Please design the right-hand fixed rail of a pallet stacker's mast. Heights count from the floor, widths from the truck's middle, depths from the rollers' mid-plane.

The rail stands upright on a leg whose top is at 78. A steel roller, 107.7 in diameter and 23 wide, from 316 to 339 out, travels in it with its axis from 150 to 1,410. The roller needs 0.3 of play front to back, and is picked from graded sizes to get it. Beside it a plastic pad reaches out to 341.7 and also needs 0.3, which shims under the pad set. The moving stage, 103 deep, reaches out to 328.

A fixed roller at 1,830 sits on a round foot of 107.5, held from outside by two M8 screws, 20 behind the axis and 30 above and below it. A switch with an M12 x 1 stem looks in from the front at 1,734, 320 out.

A cylinder outside begins at 357. The stage's top plate comes down to 1,902. At full lift the two rollers, 420 apart, push with 12 kN each in opposite directions. We need 400 a year, for dry indoor use.

The roller needs a track in front and behind, and the pad needs a face beside it. A channel gives all three in one section, so the rail is sawn from S355 mast channel.

The inside is 107.7 + 0.3 = 108 wide. The web's inner face lies at 342, and its 14 wall ends at 356, 1 clear of the cylinder. The flanges reach in to 298, past the whole roller, and the 103 stage nests between them with 2.5 a side. Rolled channel is not true enough to hold 0.3 by itself: the graded rollers and the pad's shims take up its tolerance.

The rollers' couple is 12 kN x 0.42 m = 5.0 kN m. The 136 x 58 section has a modulus of 110,900 mm³, so it bears 45 MPa.

The rail is 1,807 long and ends at 1,885. That backs the upper roller's whole foot and stays 17 under the top plate. Two 9 mm holes in the web take the M8 screws. One hole in the front flange is tapped for the switch.

The model, in CadQuery:

```python
"""Right rail.

z counts up from the leg's top, 78 over the floor. x runs back from the rollers' mid-plane,
and y from the web's outer face, 356 out, toward the truck's middle.
"""

import cadquery as cq

OUTER_W, OUTER_H, OUTER_WALL, OUTER_X, OUTER_TOP = 136, 58, 14, 356, 1885  # channel; OUTER_X is how far its back lies from the truck's middle, OUTER_TOP its top over the floor
TOP_ROLLER_Z = 1830
TOP_STUB_BOLTS = [(20, z) for z in (30, -30)]
MAST_SWITCH = (320, 1734)
LEG_TOP = 78
CLEAR = {3: 3.4, 4: 4.5, 5: 5.5, 6: 6.6, 8: 9, 10: 11, 12: 13.5, 16: 17.5}


def channel(w, h, wall, length):
    """Its back lies on the x axis."""
    inner = w / 2 - wall
    return (
        cq.Workplane("XY")
        .polyline([
            (-w / 2, 0), (w / 2, 0), (w / 2, h), (inner, h),
            (inner, wall), (-inner, wall), (-inner, h), (-w / 2, h),
        ])
        .close()
        .extrude(length)
    )


top_stub_holes = (
    cq.Workplane("XZ", origin=(0, 0, TOP_ROLLER_Z - LEG_TOP))
    .pushPoints(TOP_STUB_BOLTS)
    .circle(CLEAR[8] / 2)
    .extrude(-OUTER_WALL)
)

mast_switch_hole = (
    cq.Workplane("YZ", origin=(-OUTER_W / 2, OUTER_X - MAST_SWITCH[0], MAST_SWITCH[1] - LEG_TOP))
    .circle(12 / 2)
    .extrude(OUTER_WALL)
)

result = (
    channel(OUTER_W, OUTER_H, OUTER_WALL, OUTER_TOP - LEG_TOP)
    .cut(top_stub_holes)
    .cut(mast_switch_hole)
)
```
